A driverless stacker's inner mast climbs between two fixed upright rails. This is the right-hand one. Heights are from its foot, depths from its outer back.

- It is joined for good to the mast foot, the rear wall in front (up to 745 mm) and, near its top, a pad to which the lidar bridge is screwed.
- Two rollers, Ø88.4 × 26 mm, run inside it, 15 to 41 mm from the back. Their centres start at 47 and 404 mm and rise by 1,350. In the middle of each, a bronze thrust pad, Ø22 mm and set 0.3 mm off the web, guides the inner mast sideways.
- At full load each presses with 14 kN: the upper one rearward, the lower one forward.
- Three M10 screws, 11 mm deep, hold a crossbar to its front, 26 mm from the back, at 1,433, 1,454 and 1,475 mm. It pulls up with 7.5 kN, 17 mm behind the front face.
- Two M5 screws hold a finger guard from the outer side, 6.35 mm behind the front face, at 799 and 1,134 mm.
- Indoor use, greased; 300 a year.

The rollers ask for two straight tracks joined by a web, so I saw the rail from S355 mast section, 114.3 × 41.3 mm and 12.7 thick. Its opening is 88.9 mm, which leaves the rollers 0.5 mm of play, and the web stands 2.3 mm clear of their sides. The thrust pads meet it first, so its inner face is a track too and stays smooth and greased.

The two rollers, 357 mm apart, give 14 kN × 0.357 m = 5.0 kN m, and the crossbar's pull adds 7.5 × 0.040 = 0.3. On a section modulus of 60,600 mm³ that is 87 MPa.

At 1,789 mm long, the rail ends 35 mm above the upper roller's highest centre. The M10 threads go right through the front flange, which is also a track. The lower roller loads that flange but stops 31 mm short of the first hole, and the upper one bears on the rear flange. The M5 threads run 12 mm deep into the front flange from the back. They stay inside its thickness and leave the track whole.

The part in CadQuery (millimetres):

```python
"""Right outer channel."""

import math
import cadquery as cq

T5 = 4.76
T6 = 6.35
PITCH = {3: 0.5, 4: 0.7, 5: 0.8, 6: 1, 8: 1.25, 10: 1.5, 12: 1.75, 16: 2}
MAST_HALF = 281
MAST_TOP = 1900
CHANNEL_D, CHANNEL_W, CHANNEL_T = 114.3, 41.275, 12.7
CROSSBAR_BOLT_X = 255
CROSSBAR_BOLT_Z = (1544, 1565, 1586)
GUARD_SCREW_Z = (910, 1245)
FORK_TOP = 90
FORK_UNDER = FORK_TOP - T6
FOOT_T = 31.75
LEG_TOP = FORK_UNDER - T5
FOOT_TOP = LEG_TOP + FOOT_T


def tan(angle):
    return math.tan(math.radians(angle))


def tapped(d, depth):
    """Blind thread along -x from the origin, drilled three pitches deeper."""
    r = (d - PITCH[d]) / 2
    drilled = depth + 3 * PITCH[d]
    return (
        cq.Workplane("XY")
        .polyline([(0, 0), (0, d / 2), (-depth, d / 2), (-depth, r), (-drilled, r), (-drilled - r / tan(59), 0)])
        .close()
        .revolve(360, (0, 0, 0), (1, 0, 0))
    )


def channel(length):
    """Mast section with its back on x = 0 and its flanges toward -x."""
    outer, inner = CHANNEL_D / 2, CHANNEL_D / 2 - CHANNEL_T
    return (
        cq.Workplane("XY")
        .polyline([
            (0, -outer),
            (0, outer),
            (-CHANNEL_W, outer),
            (-CHANNEL_W, inner),
            (-CHANNEL_T, inner),
            (-CHANNEL_T, -inner),
            (-CHANNEL_W, -inner),
            (-CHANNEL_W, -outer),
        ])
        .close()
        .extrude(length)
    )


side = 1

bolt_holes = (
    cq.Workplane("XZ", origin=(0, -side * CHANNEL_D / 2, 0))
    .pushPoints([(CROSSBAR_BOLT_X - MAST_HALF, z - FOOT_TOP) for z in CROSSBAR_BOLT_Z])
    .circle(10 / 2)
    .extrude(-side * CHANNEL_T)
)

rail = channel(MAST_TOP - FOOT_TOP).cut(bolt_holes)
for z in GUARD_SCREW_Z:
    rail = rail.cut(tapped(5, 12).translate((0, -side * (CHANNEL_D - CHANNEL_T) / 2, z - FOOT_TOP)))

result = rail
```
